A mixture needle on a model engine must keep its setting under hard vibration, yet turn in clear clicks between two fingers. Design the detent. The needle's fixed holder is a plain 6.7 mm cylinder, 9 mm long, that starts at the face of a hexagon. The needle's knob is 7.2 mm across and runs from 9.4 to 19 mm from that face, with 36 V-shaped grooves about 0.2 mm deep along it. It moves out 0.5 mm a turn and is used up to three turns open. There is no screw or hole to fix anything to. Fuel and oil get everywhere. We make 4,000 a year.

With nothing to fasten to, the part holds itself: an open sleeve, 6 mm long and bent to 6.4 mm inside, springs onto the 6.7 mm holder and grips it.

From the sleeve a 1.8 mm wide finger rises over the knob's edge in a hump, then slopes down to the grooves. Its tip narrows over 3.3 mm to a 0.1 mm point, which drops into one groove at a time and gives a click every 10 degrees. The point lands about 4.5 mm along the knob, so it stays on the grooves when the needle is three turns out.

The hump is bent 92 degrees, so that the point presses into its groove. At 90 degrees, with the sleeve on the holder, the groove would lift the point only about 0.07 mm, which gives some 0.15 N, and one degree of error in the hump takes it all away. At 92 the free point lies 0.17 mm lower and presses with about 0.5 N, and the same error still leaves 0.3 N. The model draws the finger free, as it is formed.

Stainless 301 strip, 0.25 mm thick, is springy and doesn't rust. Hard strip cracks in a sharp crease, so the finger's bends have a 1 mm inside radius, four thicknesses, and the tooth is a cut point, not a fold. The blank is cut flat and formed on the multi-slide.

The model, in CadQuery:

```python
"""Ratchet spring."""

import math

import cadquery as cq

HOLDER_D = 6.7
STRIP_T, SLEEVE_D, SLEEVE_L, FINGER_W = 0.25, HOLDER_D - 0.3, 6, 1.8
SLEEVE = [(FINGER_W / 2, -42, 1), (FINGER_W / 2, -120, SLEEVE_D / 2), (0.5, 0, 0)]  # flat, bend and inside radius, from the finger round one side
FINGER_FREE = 2  # degrees by which the hump is bent beyond 90, to press the point into its groove
FINGER = [(SLEEVE_L + 0.4, 45, 1), (1.5, -90 - FINGER_FREE, 1), (0.25, 30, 1), (3.5, 0, 0)]
TOOTH_L, TOOTH_TIP = 3.3, 0.1  # the finger slopes down to a point that clicks into each groove of the knurl; hard strip takes no crease


def side_points(steps, offset):
    """One side of the strip: the ends of its flats and the middles of its bends."""
    x, y, way = 0, (SLEEVE_D + STRIP_T) / 2 + offset, 0
    points = [(x, y)]
    for flat, angle, radius in steps:
        moves = [(flat, way)]
        if angle:
            bend = math.radians(angle)
            side_radius = radius + STRIP_T / 2 - math.copysign(1, angle) * offset
            chord = 2 * side_radius * math.sin(abs(bend) / 4)
            moves += [(chord, way + bend / 4), (chord, way + bend * 3 / 4)]
            way += bend
        for length, heading in moves:
            x += length * math.cos(heading)
            y += length * math.sin(heading)
            points.append((x, y))
    return points


def draw_side(section, points):
    """Flats and bends in turn, from the first point to the last."""
    for i in range(1, len(points), 3):
        section = section.lineTo(*points[i])
        if i + 2 < len(points):
            section = section.threePointArc(points[i + 1], points[i + 2])
    return section


def strip(plane, steps):
    """The section of a bent strip that starts on top of the holder."""
    left = side_points(steps, STRIP_T / 2)
    right = side_points(steps, -STRIP_T / 2)
    section = draw_side(cq.Workplane(plane).moveTo(*left[0]), left)
    return draw_side(section.lineTo(*right[-1]), right[::-1]).close()


sleeve = strip("XY", SLEEVE).extrude(SLEEVE_L).mirror("YZ", union=True)
finger = strip("ZY", FINGER).extrude(FINGER_W / 2, both=True)

# taper both sides of the finger to the tooth
tip = finger.faces(">Z").val()
flat_plane = cq.Plane(
    origin=tip.Center(),
    xDir=cq.Vector(1, 0, 0),
    normal=cq.Vector(1, 0, 0).cross(tip.normalAt()),
)
waste = (
    cq.Workplane(flat_plane)
    .polyline([(TOOTH_TIP / 2, 0), (FINGER_W / 2, 0), (FINGER_W / 2, -TOOTH_L)])
    .close()
    .extrude(STRIP_T, both=True)
)
finger = finger.cut(waste).cut(waste.mirror("YZ"))

result = sleeve.union(finger)
```
